In a servo motor's winding, three wire ends have to be joined into the star point. They stand parallel to the axis, 37.0 from it and 30° apart, stripped to 0.8 mm copper. Between them stand other live wires, 0.84 thick and 36.6 from the axis. A thermal switch in the same plane reaches out to 30.0 from the axis, and the next layer of conductors lies 1.8 above this part's underside. Each wire brings 4.3 A rms continuously and 13.4 A in short peaks, with pulses of up to 650 V between phases from the 460 V inverter. Epoxy is poured round everything afterwards. One motor holds one, so 10,000 are needed a year.

The joint has to pass two live wires without touching them. I therefore run a flat arc inside them, 3.2 wide on a radius of 32.3, with three short arms out to the wire ends. Its outer edge is at 33.9, about 2.3 from the other wires; its inner edge at 30.7 clears the thermal switch by 0.7.

It is blanked from 0.8 mm copper strip and tumbled to take off burrs. The thickness leaves 1.0 to the conductors above, which the epoxy fills. The arc's section is 3.2 × 0.8 = 2.56 mm², so the 13.4 A peak gives 5.2 A/mm², less than in the wires themselves. Each arm ends in a round eye 3.2 across with a 1.0 hole, which is crimped onto the stripped wire. A 0.8 hole would be no wider than the copper and leave no play to thread three ends at once. At 1.0 there is 0.2 of play, which the crimp then closes.

CAD program (CadQuery, mm):

```python
"""Star link."""

import math
import cadquery as cq

TEETH = 12
COPPER_D = 0.8
WIRE_PITCH = 0.86
LAYERS = (14, 14, 10, 10)
FIRST_TURN = (34.05, 3.7)  # along the tooth and across it
TAIL_R = 1.2
LINK_T = 0.8
LINK_R = 32.3
LINK_W = 3.2
EYE_PLAY = 0.2  # to thread three wire ends at once; the crimp closes it


def polar(r, angle):
    return r * math.cos(math.radians(angle)), r * math.sin(math.radians(angle))


def turned(point, angle):
    c, s = polar(1, angle)
    return point[0] * c - point[1] * s, point[0] * s + point[1] * c


def sector(inner, outer, start, end, height):
    middle = (start + end) / 2
    return (
        cq.Workplane("XY")
        .moveTo(*polar(outer, start))
        .threePointArc(polar(outer, middle), polar(outer, end))
        .lineTo(*polar(inner, end))
        .threePointArc(polar(inner, middle), polar(inner, start))
        .close()
        .extrude(height)
    )


HALF_PITCH = 180 / TEETH
TAIL_X = FIRST_TURN[0] + 2 * TAIL_R
END_TAIL = (TAIL_X, -FIRST_TURN[1] - (len(LAYERS) - 1) * WIRE_PITCH)


def make_link(tails):
    """A copper arc with eyes that are crimped onto the stripped wire ends."""
    angles = [math.degrees(math.atan2(y, x)) for x, y in tails]
    past = math.degrees(LINK_W / 2 / LINK_R) + 1
    link = sector(
        LINK_R - LINK_W / 2, LINK_R + LINK_W / 2, min(angles) - past, max(angles) + past, LINK_T
    )
    for tail, angle in zip(tails, angles):
        r = math.hypot(*tail)
        eye = (
            cq.Workplane("XY")
            .moveTo(LINK_R, -LINK_W / 2)
            .lineTo(r, -LINK_W / 2)
            .threePointArc((r + LINK_W / 2, 0), (r, LINK_W / 2))
            .lineTo(LINK_R, LINK_W / 2)
            .close()
            .moveTo(r, 0)
            .circle((COPPER_D + EYE_PLAY) / 2)
            .extrude(LINK_T)
        )
        link = link.union(eye.rotate((0, 0, 0), (0, 0, 1), angle))
    return link


STAR_TAILS = [turned(END_TAIL, -2 * HALF_PITCH * k) for k in range(3)]

result = make_link(STAR_TAILS)
```
